Two pumps of 300 g and a 110 g radar with its bracket sit on the front of a drone's plastic tank, and need a common mount. From the middle of that face, the tank offers M4 inserts at (±76, 33) and (±76, -20) mm; their 10 mm steel flanges stand 1 mm proud. Moulding shrinkage moves them by up to 2.1 mm across the set. Each pump stands on four M3 screws, at x 78 and 126 mm on its side and y -8 and -33 mm. The radar's bracket takes M3 screws at (±22, 30) mm. All are driven from the front, since the tank closes off the back. Pull-ups reach 2 g, in spray. One aircraft takes one, so 1,000 are made yearly.

The back can't be reached, so no nuts are possible and the plate itself must hold the threads. That sets its thickness: 3 mm gives an M3 screw six turns. Laser-cut 5052 resists the spray, and the tapped holes are made in a jig afterwards.

One plate for both pumps needs only four inserts. Their holes are 6.5 mm, which lets an M4 screw sit 1.25 mm off centre any way and so takes up the shrinkage; thick washers bridge them. The plate clamps on the inserts' steel flanges, not on soft plastic.

The load in a 2 g pull-up is under 20 N, so most of the sheet can go. A window of 140 x 44 mm in the middle and two behind each pump save about 80 g. The strip above the middle window carries the radar's bracket.

The model, in build123d:

```python
"""Pump plate."""

from math import cos, radians, tan
from build123d import *

UP = (0, 0, 1)
DOWN = (0, 0, -1)
BOTH = (-1, 1)
CUT = Mode.SUBTRACT
PITCH = {3: 0.5, 4: 0.7, 5: 0.8, 6: 1.0}


def hole(at, along, d, depth, **more):
    return dict(at=tuple(at), along=tuple(along), d=d, depth=depth, **more)


def tapped(at, along, m, thread, depth):
    return hole(at, along, m - PITCH[m], depth, tap=m, tap_depth=thread)


def corners(x0, x1, y0, y1, r=0):
    return [(x, y, r) if r else (x, y) for x, y in ((x0, y0), (x1, y0), (x1, y1), (x0, y1))]


FRONT_NUT_AT = [(s * 76, y) for s in BOTH for y in (33, -20)]
BRACKET_HOLE_D = 6.5
PUMP_X = 102
PUMP_PLATE_T = 3
PUMP_FEET = [(s * 24, y) for s in BOTH for y in (-8, -33)]
PUMP_SCREWS = [tapped((s * PUMP_X + x, y, PUMP_PLATE_T), DOWN, 3, 4.2, 6) for s in BOTH for x, y in PUMP_FEET]
VISOR_SCREWS = [tapped((s * 22, 30, PUMP_PLATE_T), DOWN, 3, 4.2, 6) for s in BOTH]


def outline(points, plane=Plane.XY):
    """A closed polygon; a third number rounds that corner."""
    spots, bends = [Vector(p[:2]) for p in points], []
    for before, here, after, point in zip(spots[-1:] + spots[:-1], spots, spots[1:] + spots[:1], points):
        come, go = (here - before).normalized(), (after - here).normalized()
        half, r = radians(come.get_angle(go)) / 2, sum(point[2:])
        bends.append([here - come * r * tan(half), here + (go - come).normalized() * r * (1 / cos(half) - 1), here + go * r * tan(half)] if r else [here])
    edges = [Edge.make_three_point_arc(*bend) for bend in bends if len(bend) > 1] + [Edge.make_line(a[-1], b[0]) for a, b in zip(bends, bends[1:] + bends[:1])]
    face = Face(Wire(edges))
    return plane * (face if face.normal_at().Z > 0 else -face)


def whole(half):
    return half + [(-x, *rest) for x, *rest in reversed(half)]


def prism(points, z0, z1, draft=0, mode=Mode.ADD, plane=Plane.XY):
    return extrude(outline(points, plane.offset(z0)), abs(z1 - z0), dir=plane.z_dir * (1 if z1 > z0 else -1), taper=draft, mode=mode)


def slab(x0, x1, y0, y1, z0, z1, r=0, draft=0, mode=Mode.ADD):
    return prism(corners(min(x0, x1), max(x0, x1), min(y0, y1), max(y0, y1), r), z0, z1, draft, mode)


def turned(profile, at=(0, 0, 0), along=UP, mode=Mode.ADD):
    """A profile of (radius, height), revolved about the line through at."""
    axis = Plane(origin=at, z_dir=along)
    return revolve(outline(profile, Plane(origin=at, x_dir=axis.x_dir, z_dir=-axis.y_dir)), Axis(at, along), mode=mode)


def rod(d, z0, z1, at=(0, 0, 0), along=UP, bore=0, draft=0, mode=Mode.ADD):
    """A cylinder or tube that is d across at z0, and narrows by the draft toward z1."""
    return turned([(bore / 2, z0), (d / 2, z0), (d / 2 - abs(z1 - z0) * tan(radians(draft)), z1), (bore / 2, z1)], at, along, mode)


def drill(holes):
    cutters = []
    for h in holes:
        r, full = h["d"] / 2, h["depth"] - 0.3 * h["d"]
        wide, deep = h.get("tap", h.get("ream", 0)) / 2, h.get("tap_depth", full - 0.5)
        mouth = [(wide, -0.5), (wide, deep), (r, deep)] if wide else [(r, -0.5)]
        cutters.append(turned([(0, -0.5), *mouth, (r, full), (0, h["depth"])], h["at"], h["along"], Mode.PRIVATE))
    if cutters:
        add(cutters, mode=CUT)


with BuildPart() as plate:
    prism(whole([(70, -30, 3), (70, -39, 3), (131, -39, 7), (131, 39, 3), (70, 39, 2), (70, 35, 1)]), 0, PUMP_PLATE_T)
    slab(-70, 70, -20, 24, 0, PUMP_PLATE_T, 4, mode=CUT)
    for s in BOTH:
        slab(s * 83, s * 122, -1, 33, 0, PUMP_PLATE_T, 9, mode=CUT)
        slab(s * 83, s * 121, -31, -12, 0, PUMP_PLATE_T, 4, mode=CUT)
    for x, y in FRONT_NUT_AT:
        rod(BRACKET_HOLE_D, 0, PUMP_PLATE_T, (x, y, 0), mode=CUT)
    drill(PUMP_SCREWS + VISOR_SCREWS)

result = plate.part
```
